Please design the upper guide for the sliding spindle of a dial gauge. Take the spot face on top of the aluminium case as zero, up positive.

Below zero the case has a reamed 6 mm hole, 4.1 long, open to the inside; the spot face is 8.2 across. The spindle's tail is 2.97 mm in diameter. Its upper end travels from 3.8 to 24.8. Lower down the spindle thickens to 3.97, and that shoulder rises to -0.9 at worst.

A cap 7 mm across covers the tail. Its foot sits at 1.0, and it has an internal M5 x 0.5 thread, 8.2 deep. It is put on with the fingers.

The spindle must slide freely with a spring force of only 0.3 N, in dusty air with oil mist. Quantity: 3,000 a year.

The bush has to guide a 2.97 mm tail freely, even though it is itself forced into the case. It is turned from free-cutting brass and nickel plated, with seat, thread and reamed bore made in one holding so that they run true.

The seat is 6.04 mm, a press fit in the 6 mm hole. Behind it the bore is opened to 4.2 mm over the full 4.1 mm. The press therefore cannot close the guiding bore, and the spindle's thicker part has room to rise.

The 3 mm guiding bore starts just above the spot face, because at rest the tail reaches up only 3.8 mm. It runs on to the bush's top at 8.3 mm.

A flange 7 mm across and 1 mm thick seats on the case and gives the cap its stop. Above it, a relief of 4.3 mm diameter lets the M5 x 0.5 thread run out and still leaves a wall of 0.65 mm.

The part in CadQuery (millimetres):

```python
"""Upper bush."""

from math import radians, tan
import cadquery as cq

PRESS = 0.04
CASE_D = 49
CASE_BORE = 40
SEAT_D = 6
SPOT_DEPTH = 0.4
SPOT_Y = CASE_D / 2 - SPOT_DEPTH
BUSH_BORE = 3
SEAT_L = SPOT_Y - CASE_BORE / 2
FREE_BORE = 4.2
CAP_D = 7
FLANGE_H = 1
CAP_THREAD_D = 5
CAP_THREAD_L = 7.3
RELIEF_W = 1.3
RELIEF_D = 4.3
CHAMFER = 0.25

# Stepped shaft, from its rear end to its front; both ends are chamfered
bush = (
    cq.Workplane("XY", origin=(0, 0, -SEAT_L))
    .circle((SEAT_D + PRESS) / 2).extrude(SEAT_L)
    .faces("<Z").edges().chamfer(CHAMFER)
    .faces(">Z").workplane().circle(CAP_D / 2).extrude(FLANGE_H)
    .faces(">Z").workplane().circle(RELIEF_D / 2).extrude(RELIEF_W)
    .faces(">Z").workplane().circle(CAP_THREAD_D / 2).extrude(CAP_THREAD_L - RELIEF_W)
    .faces(">Z").edges().chamfer(CHAMFER)
    .faces(">Z").workplane().hole(BUSH_BORE)
)

# What a drill takes out from the rear end, with its point
drilled = (
    cq.Workplane("XZ")
    .polyline([
        (0, -SEAT_L),
        (FREE_BORE / 2, -SEAT_L),
        (FREE_BORE / 2, 0),
        (0, FREE_BORE / 2 / tan(radians(59))),
    ])
    .close()
    .revolve(360, (0, 0, 0), (0, 1, 0))
)

result = bush.cut(drilled)
```
